Four thousand a year, four to a robot: the hard core of an end stop. It stands on the robot's cast-iron arm and stops a metal lug once a rubber pad round it has been squeezed.

Datum is the arm's flat face. Below it is a bored seat, 32 mm H7 and 24 mm deep, with an M10 thread in its floor. Above it sits the pad, 25 mm thick; its hole will be cut to suit you. A 30 mm washer under the screw's head keeps the pad on.

The lug reaches from 4 or 5 mm above the face to well past the washer. It is cast with 2° of draft and is thicker away from the arm. At the drive's peak torque it pushes sideways with 39 kN. The screw must not carry that push. The place is washed down.

The lug's draft brings it against the post where its full width ends, 20 mm above the face, so it bends the bush with up to 39 kN × 20 mm = 780 N m. I let the seat take this and leave the screw only to hold the bush down. The lower 24 mm is a 32 mm spigot that fits the bore closely.

The post above is 26 mm in diameter with an 11 mm hole for the M10 screw. Its section modulus is 1,670 mm³, which gives 467 MPa. A 20 mm post would see over 1,000 MPa. Tempered 42CrMo4 yields at about 650 MPa or more, so 26 mm has a margin of 1.4; a harder crash may still bend it, and then it is replaced.

The post is 25 mm high, like the pad, so the washer seats on steel. On a plain 26 mm post the given washer stands 2 mm proud, so a full blow bends it and its screw first. The screw must not carry that, so the top 5 mm of the post is a neck, 16 mm in diameter. I ask for a standard 20 mm washer in place of the 30 mm one, and for the pad's hole to be 26 mm wide for the 20 mm next to the arm and then 16 mm. That washer holds the pad by the same 2 mm and lies 3 mm behind the post's side, of which the lug's draft takes back less than 0.3 mm. The bush is turned and zinc plated.

The part in CadQuery (millimetres):

```python
"""Buffer bush. z = 0 is the floor of the seat, 24 mm below the arm's face."""

import cadquery as cq

EDGE = 0.5  # chamfers on turned edges
PLAY = 0.04  # comes off a spigot
CLEARANCE = {3: 3.4, 4: 4.5, 5: 5.5, 6: 6.6, 8: 9, 10: 11, 12: 13.5, 14: 15.5, 16: 18}
BUFFER_THICK = 25
BUFFER_BUSH = 26
BUFFER_SPIGOT, BUFFER_SEAT = 32, 24  # the bush stands in a bored seat, which takes the blow
BUFFER_NECK, NECK_HEIGHT = 16, 5  # carries a 20 mm washer, which stays behind the post's side, out of the lug's reach


def make_buffer_bush():
    return (
        cq.Workplane("XY")
        .circle((BUFFER_SPIGOT - PLAY) / 2)
        .extrude(BUFFER_SEAT)
        .faces(">Z")
        .edges()
        .chamfer(EDGE)
        .faces(">Z")
        .workplane()
        .circle(BUFFER_BUSH / 2)
        .extrude(BUFFER_THICK - NECK_HEIGHT)
        .faces(">Z")
        .edges()
        .chamfer(EDGE)
        .faces(">Z")
        .workplane()
        .circle(BUFFER_NECK / 2)
        .extrude(NECK_HEIGHT)
        .faces(">Z")
        .workplane()
        .hole(CLEARANCE[10])
        .faces("<Z or >Z")
        .edges()
        .chamfer(EDGE)
    )


result = make_buffer_bush()
```
